One of four posts that hold a gear motor in line with the shaft it drives.

- The motor's plate and the bearing plate face each other 55 mm apart, parallel.
- Both have 5.5 mm holes on a rectangle of 80 x 40 mm, each opening into a 10 mm recess on the facing side: 3 mm deep in the motor plate, 4.5 mm in the bearing plate.
- One M5 x 80 screw per post runs right through, from the motor side.
- Motor and shaft must line up within 0.1 mm.
- The posts stay with the motor plate when the motor is taken off; the bearing plate's side must come apart by hand.
- Torque: 11 N m, shared by four.
- Sheltered, but damp and dusty.
- 80 a year.

Alignment is the real task, and a 5 mm screw in a 5.5 mm hole can't give it. So each end has a spigot that fits the plate's 10 mm recess. One is 10.03 mm and 2.8 mm long, pressed into the motor plate to stay there. The other is 9.95 mm and 4 mm long, and slides into the bearing plate. Both are shorter than their recesses, so the shoulders seat and set the 55 mm.

The body is drawn 12 mm bar, which leaves a 1 mm shoulder round each spigot. It is faced, turned and drilled 5.5 mm from both ends.

The screws lie 44.7 mm from the axis, so 11 N m puts 62 N on each pillar. Over half the length that is 1.7 N m, about 19 MPa in the drilled spigot. Aluminium 6061 is ample.

The part in CadQuery (millimetres):

```python
"""Pillar. Its two spigots centre the motor on the shaft it drives within 0.1."""

import cadquery as cq

M5_HOLE = 5.5
LEAD_IN = 0.5
INNER_Y = 200
PLATE_T = 15
PLATE_SINK = 10
GEARHEAD_Y = 125
MOTOR_PLATE_T = 5
PILLAR_D, PILLAR_SPIGOT_D, PILLAR_SPIGOT = 12, PLATE_SINK - 0.05, 4  # slides into the bearing plate
PILLAR_PEG_D, PILLAR_PEG = PLATE_SINK + 0.03, 2.8  # pressed into the motor plate
PILLAR_L = INNER_Y - PLATE_T - GEARHEAD_Y - MOTOR_PLATE_T

pillar = (
    cq.Workplane("XY")
    .circle(PILLAR_D / 2)
    .extrude(PILLAR_L)
    .faces(">Z")
    .workplane()
    .circle(PILLAR_SPIGOT_D / 2)
    .extrude(PILLAR_SPIGOT)
    .faces("<Z")
    .workplane()
    .circle(PILLAR_PEG_D / 2)
    .extrude(PILLAR_PEG)
    .faces("<Z or >Z")
    .edges()
    .chamfer(LEAD_IN)
    .faces(">Z")
    .workplane()
    .hole(M5_HOLE)
)

result = pillar
```
